- Carries a pipette user's thumb push to the piston, and the button's turning to the volume screw. It slides up to 22 mm.
- Datum: underside of the top stop, against which a spring lifts the rod. The stop's bore is 3.5 mm.
- Button: a 2.56 mm square hole from 33.5 to 39 mm above the datum, and two barbs 1.9 mm apart at 45 mm. It must pull off by hand.
- Volume screw: 5.5 mm bore, with a hexagon socket 4.6 mm across flats from 38 to 50 mm below.
- Steel washer: 4 mm bore, 2 mm thick, upper face 50.8 mm below. It lands on the lower stop.
- Under the washer: a ring magnet and a 3.5 mm guide bush.
- Piston cap: a 3.62 mm socket, floor 83.8 mm below.
- Loads: a 35 N push, and a stray twist of 150 N mm.
- Indoors, ungreased. Quantity: 30,000 a year.

The rod must slide through the volume screw and still turn it, so its middle is a hexagon. I start from 4.5 mm hexagon bar, which leaves only the ends to cut. Stainless 303 turns well, and the magnet hardly attracts it.

- **Hexagon:** 50.8 mm long. Its upper shoulder meets the top stop and its lower one backs the washer. It fills the 12 mm socket over the whole stroke.
- **Guides:** 3.45 mm above and below, ground, with 0.05 mm of play in the 3.5 mm bores.
- **Washer seat:** 4.04 mm, a press fit in the 4 mm hole.
- **Square:** 2.5 mm across, 13.5 mm long, milled. A twist of 150 N mm gives 150 / (0.208 × 2.5³) = 46 MPa. The button sits on the shoulder at its foot: 35 N / 2.8 mm² = 12.5 MPa.
- **Nick:** 1.8 mm across and 1.2 mm wide, near the top. The barbs click into it, above the part that carries the twist.

CAD program (CadQuery, mm):

```python
"""Plunger rod. z = 0 is the hexagon's lower end. The square on top takes the dialling torque, and the button clicks into its nick."""

import math

import cadquery as cq

LEAD = 0.8
SETTING = 5
LIFT = SETTING * LEAD
SEAT_Z = 16.5
STOP_FLANGE = 2
STOP_DROP = 4.5
STOP_H = 9
PULL_T = 2
PULL_BORE = 4
PULL_GAP = 0.8
SCREW_L = 60
PLUG_L = 9
ROD_D = 3.45
HEX = 4.5
ROD_TAIL = 33
ROD_NOSE = 47
SQUARE = 2.5
SQUARE_L = 13.5
NICK_D = 1.8
NICK_W = 1.2
NICK_DROP = 1.5
STOP_Z = SEAT_Z - STOP_FLANGE
HOLDER_Z = STOP_Z - STOP_DROP
ZERO_Z = HOLDER_Z + STOP_H
PULL_Z = ZERO_Z + LIFT
HEX_Z = PULL_Z + PULL_T
SCREW_Z = HEX_Z + PULL_GAP
PLUG_Z = SCREW_Z + SCREW_L - PLUG_L - 1
HEX_L = PLUG_Z - HEX_Z


def half_section(*points):
    """The outline through (radius, z) points, to be revolved."""
    return cq.Workplane("XZ").polyline(points).close()


r, seat, top = ROD_D / 2, PULL_BORE / 2 + 0.02, HEX_L + ROD_NOSE
nick = top - NICK_DROP

tail = half_section(
    (0, -ROD_TAIL), (r - 0.4, -ROD_TAIL), (r, 0.4 - ROD_TAIL), (r, -PULL_T - 0.3),
    (seat, -PULL_T), (seat, 0), (0, 0),
).revolve(360, (0, 0, 0), (0, 1, 0))
nose = half_section(
    (0, HEX_L), (r, HEX_L), (r, nick - NICK_W), (NICK_D / 2, nick - NICK_W),
    (NICK_D / 2, nick), (r, nick), (r, top - 1.2), (NICK_D / 2, top), (0, top),
).revolve(360, (0, 0, 0), (0, 1, 0))
around_square = (
    cq.Workplane("XY")
    .workplane(offset=top - SQUARE_L)
    .circle(ROD_D)
    .rect(SQUARE, SQUARE)
    .extrude(SQUARE_L)
)

result = (
    cq.Workplane("XY")
    .polygon(6, HEX / math.cos(math.pi / 6))
    .extrude(HEX_L)
    .union(tail)
    .union(nose)
    .cut(around_square)
)
```
